Eight spring strips round a swimming robot's body push its two end plates apart to make the jet, with 20 to 35 N between them, and bow outward when a motor draws the plates together. The strips' ends rock in seats at 44.5 mm radius in front and 42.5 behind, which are 172 mm apart at rest and 146.5 at full draw; each seat is a pocket 15.6 mm wide and 2.9 deep behind a 1.6 mm ledge, with a notch 10.6 wide through the ledge. During a draw the eight together may see 90 N and must not snake, they must stay within 95 mm of the centre line, they work in fresh and sea water, and the shop, which needs 40 a year, doesn't cut glass-fibre laminate.

Without glass-epoxy, the next stiff sheet that the laser cuts is phenolic fabric laminate, about 8 GPa, with the warp along the strip and sealed edges. The strip is cut flat and straight, and its seats bend it.

Thickness decides everything. At 15 by 1 mm and 177 mm between seats, one strip pushes with 3.2 N and eight with 25. They would buckle into an S at four times that, about 100 N. At 0.8 mm it would be 52 N, too little for the draw. The margin over 90 N is thin, and laminate at 7 GPa would use it up, so this needs a test.

At full draw an even arc would rise 42 mm to a radius of about 85, with 47 MPa. But ends that rock bear no moment, so the strip bends most at its crown. Its push has grown to 3.46 N there, and at a bow of 43.8 mm that makes 152 N mm, or 61 MPa. This is over half of the 100 MPa or so that such laminate bears in a single bend, so the test must run through many strokes too. The crown then lies some 88 mm out.

Each end is a T: a head 2.4 mm long at full width, then a 10 mm neck up to 9.6 mm from the tip. The neck passes the notch and leaves the strip free to rock.

CAD program (FreeCAD, mm):

```python
"""Rib. As sprung into its seats; the origin is the centre of its bow."""

import math
import FreeCAD as App
import Part
from FreeCAD import Vector

MANTLE_L = 144  # between the plates, nearly full
RIB_W = 15
RIB_T = 1
RIB_BOW = 39  # height of a rib over its chord
RIB_EAR, RIB_NECK_W, RIB_NECK_TO = 2.4, 10, 9.6  # a T-head at each end, from the tip
SEAT_FRONT_R, SEAT_REAR_R, SEAT_DEEP = 44.5, 42.5, 3.5  # where the ribs' ends rock
RIB_TIP = 0.6  # a rib runs on past the middle of its seat
RIB_SPAN = MANTLE_L + 2 * SEAT_DEEP
RIB_CHORD = math.hypot(RIB_SPAN, SEAT_FRONT_R - SEAT_REAR_R)
RIB_R = RIB_CHORD**2 / (8 * RIB_BOW) + RIB_BOW / 2
RIB_HALF = math.degrees(math.asin(RIB_CHORD / 2 / RIB_R) + RIB_TIP / RIB_R)


def rib_notches():
    """The notches behind a T-head; the origin is the rib's tip, with y along the rib."""
    notches = []
    for s in (-1, 1):
        corner = Vector(s * (RIB_NECK_W + RIB_W) / 2 - RIB_W / 2, RIB_EAR, -2 * RIB_T)
        notch = Part.makeBox(RIB_W, RIB_NECK_TO - RIB_EAR, 4 * RIB_T, corner)
        upright = [e for e in notch.Edges if e.BoundBox.ZLength > 2 * RIB_T]
        notches.append(notch.makeFillet(1, upright))
    return Part.makeCompound(notches)


section = Part.makePlane(RIB_T, RIB_W, Vector(RIB_R - RIB_T / 2, -RIB_W / 2, 0))
section.rotate(Vector(0, 0, 0), Vector(0, 1, 0), RIB_HALF)
rib = section.revolve(Vector(0, 0, 0), Vector(0, -1, 0), 2 * RIB_HALF)
for s in (-1, 1):
    turn = App.Placement(Vector(0, 0, 0), App.Rotation(Vector(0, 1, 0), s * RIB_HALF))
    axes = App.Rotation(Vector(0, s, 0), Vector(0, 0, s), Vector(1, 0, 0), "ZXY")
    tip = turn * App.Placement(Vector(RIB_R, 0, 0), axes)
    rib = rib.cut(rib_notches().transformed(tip.toMatrix()))

result = rib
Part.show(result)
```
